We need the front end plate of a small geared stepper motor. It holds the front shaft bush and the two fixed pins on which the gears turn, so it sets the gear centres.

From the shaft axis, with +X toward the terminals:
- bush: 5.6 mm body, clinched in at the centre
- idler pin: 10.20 mm out at 68 degrees
- output pin: 24.48 mm out at 145.4 degrees
- both pins: 2.0 mm shank, 4.2 mm collar on the front, tail riveted to a 2.8 mm, 90 degree head behind
- cup behind the plate: 40 mm across, flat to 18.4 mm radius, with five 3.0 mm joining holes on a 15 mm radius at 54, 126, 198, 270 and 342 degrees, and a 4 mm jig hole at 15 mm on +X that stays open

Bent steel poles lie directly behind the idler pin, so nothing may stand proud there. A jam loads the output pin with 40 N sideways, 3.4 mm above the plate. Volume is 300,000 a year.

Gear centres matter most here, so the bush's seat and both pin holes are punched at one stroke in a progressive die. Their spacing then depends on the tool and not on assembly. The sheet is 0.8 mm galvanised steel, which takes both riveting and welding.

A 37 mm disc covers the cup's flat. The output pin lies beyond the cup, so a tab reaches out to it, with a 6 mm radius round the pin and widening toward the disc. In a jam the tab carries 40 x 3.8 = 152 N mm, measured to mid-sheet. Beside the collar it is 14.6 mm wide, which gives about 100 MPa. Blends of 2 mm ease the corners where it joins the disc.

Both pin holes are countersunk to 2.8 mm at the back, so the riveted heads finish flush and clear the poles. Five half-sheared pegs, 2.8 mm across and 0.3 mm high, drop into the cup's holes and are welded there.

CAD program (CadQuery, mm):

```python
"""Front plate."""

import math
import cadquery as cq

PLATE = 0.8
FRONT_D = 37.0
PEG_CIRCLE_R, PEG_D, PEG_H, PEG_COUNT, PEG_ANGLE = 15.0, 2.8, 0.3, 5, 270  # half-sheared pegs
JIG_HOLE_D = 4.0  # on the peg circle, toward the terminals
TAB_R, TAB_ROOT_R, TAB_BLEND = 6.0, 15.0, 2.0  # front plate's tab under the output gear
BUSH_HOLE_D = 5.7
MODULE = 0.375
PINION_TEETH, IDLER_TEETH, OUTPUT_TEETH = 14, 40, 90
PINION_SHIFT = 0.2
IDLER_ANGLE, OUTPUT_ANGLE = 68, 169.5  # from the shaft to the idler, from the idler to the output gear
RIVET_D = 2.0
RIVET_HEAD_D = 2.8


def polar(radius, angle):
    return cq.Vector(radius * math.cos(math.radians(angle)), radius * math.sin(math.radians(angle)))


IDLER_AT = polar(MODULE * ((PINION_TEETH + IDLER_TEETH) / 2 + PINION_SHIFT), IDLER_ANGLE)
OUTPUT_AT = IDLER_AT + polar(MODULE * (IDLER_TEETH + OUTPUT_TEETH) / 2, OUTPUT_ANGLE)


def front_blank():
    """A disc with a tab that carries the output gear's pin."""
    angle = math.degrees(math.atan2(OUTPUT_AT.y, OUTPUT_AT.x))
    spread = math.degrees(math.acos((TAB_ROOT_R - TAB_R) / OUTPUT_AT.Length))
    start = OUTPUT_AT + polar(TAB_R, angle - spread)
    tab = (
        cq.Workplane("XY")
        .moveTo(start.x, start.y)
        .threePointArc(OUTPUT_AT + polar(TAB_R, angle), OUTPUT_AT + polar(TAB_R, angle + spread))
        .polyline([polar(TAB_ROOT_R, angle + spread), polar(TAB_ROOT_R, angle - spread)], includeCurrent=True)
        .close()
        .extrude(PLATE)
    )
    return (
        cq.Workplane("XY")
        .circle(FRONT_D / 2)
        .extrude(PLATE)
        .union(tab)
        .edges("|Z")
        .filter(lambda e: abs(math.hypot(e.Center().x, e.Center().y) - FRONT_D / 2) < 0.01 and e.Center().x < 0)
        .fillet(TAB_BLEND)
    )


plate = (
    front_blank()
    .faces(">Z")
    .workplane(origin=(0, 0, 0))
    .hole(BUSH_HOLE_D)
    .moveTo(PEG_CIRCLE_R, 0)
    .hole(JIG_HOLE_D)
)

# countersunk from below, where the workplane's y axis is reversed
plate = (
    plate.faces("<Z")
    .workplane(origin=(0, 0, 0))
    .pushPoints([(p.x, -p.y) for p in (IDLER_AT, OUTPUT_AT)])
    .cskHole(RIVET_D, RIVET_HEAD_D, 90)
)

pegs = (
    cq.Workplane("XY")
    .workplane(offset=-PEG_H)
    .polarArray(PEG_CIRCLE_R, PEG_ANGLE, 360, PEG_COUNT)
    .circle(PEG_D / 2)
    .extrude(PEG_H)
)

result = plate.union(pegs).cut(pegs.translate((0, 0, PLATE)))
```
